This shaft carries the middle stage of a robot wrist's belt drive. Take the top face of the upper bearing as zero.
- Below zero: two 8x16x5 ball bearings (inner ring 10.6 mm across its shoulder), then a 2 mm spacer and a DIN 471 circlip for 8 mm. A floor lies 15.5 mm down.
- From 1.5 to 11.5 mm up: an 18-tooth steel pinion, bore 8 H7, without flanges. Its belt measures 18.8 mm over the back and must not wander down.
- Directly on the pinion: an aluminium wheel, 7 mm thick, bore 7 H7 with a 0.5 mm lead-in at its lower end. A cover lies 21.5 mm above zero.

The bearing housing ends level with zero and stands still. Peak torque from wheel to pinion is 0.38 N m, in both directions, without play. We need 50 a year.

Everything sits on one axis and the torque reverses, so I turn the shaft from C45 bar and press both wheels on; keys would weaken an 8 mm shaft. The journal is 8.006 mm, a light press in the bearings, with the circlip groove 12 mm down.

A 10 mm shoulder bears on the inner ring only. Above it a 20 mm flange, 1 mm thick, stops the belt and starts 0.5 mm clear of the housing.

The pinion's seat is 8.035 mm and the wheel's 7.035 mm. The step lets the pinion pass the upper seat without scraping it. The lead-ins on the shaft's end and in the wheel leave 6 mm of grip. Even at a modest 50 MPa of fit pressure the wheel holds 0.1 × 50 × π × 7² × 6 / 2 = 2.3 N m, six times the peak. The shaft is 33 mm long and ends 1 mm above the floor and 3 mm under the cover. Blackening keeps rust off without changing the fits.

CAD program (CadQuery, mm):

```python
"""Wrist countershaft."""

import cadquery as cq

LEAD_IN = 0.5
JOURNAL_PRESS = 0.006
JOURNAL_D = 8 + JOURNAL_PRESS
WRIST_BEARING = (20, 23.8, 32, 7)
SMALL_BEARING = (8, 10.6, 16, 5)
BEARING_LIP = 2
PULLEY_HUB = 5
WHEEL_BORE = 7
PINION_BORE = 8
HUB_PRESS = 0.035
LINK_DRIVE_Z = 8
WRIST_BOSS_H = BEARING_LIP + 2 * WRIST_BEARING[3]
WRIST_CARTRIDGE_LIP = 1.5
WRIST_CARTRIDGE_H = WRIST_CARTRIDGE_LIP + 2 * SMALL_BEARING[3]
CLIP_SPACER_H = 2
WRIST_FACE = 10
WRIST_WHEEL_FACE = 7


def countershaft(journal, shoulder, rise, face, stub):
    """z = 0 lies on the upper bearing. The pinion and the wheel above it are pressed on, H7/u6."""
    end, radius, top = -journal - 2.5, JOURNAL_D / 2, rise + face + stub
    pinion, wheel = (PINION_BORE + HUB_PRESS) / 2, (WHEEL_BORE + HUB_PRESS) / 2
    return (
        cq.Workplane("XZ")
        .polyline([
            (0, end), (3.6, end), (radius, end + 0.4),
            (radius, -journal - 0.9), (3.8, -journal - 0.9), (3.8, -journal), (radius, -journal),  # DIN 471 groove
            (radius, 0), (shoulder / 2, 0), (shoulder / 2, rise - 1), (10, rise - 1), (10, rise),
            (pinion, rise), (pinion, rise + face - LEAD_IN), (wheel, rise + face),
            (wheel, top - LEAD_IN), (wheel - LEAD_IN, top), (0, top),
        ])
        .close()
        .revolve(360, (0, 0, 0), (0, 1, 0))
    )


WRIST_COUNTER_RISE = WRIST_BOSS_H + PULLEY_HUB - LINK_DRIVE_Z - WRIST_CARTRIDGE_H


def make_wrist_countershaft():
    return countershaft(WRIST_CARTRIDGE_H - WRIST_CARTRIDGE_LIP + CLIP_SPACER_H, 10, WRIST_COUNTER_RISE, WRIST_FACE, WRIST_WHEEL_FACE)


result = make_wrist_countershaft()
```
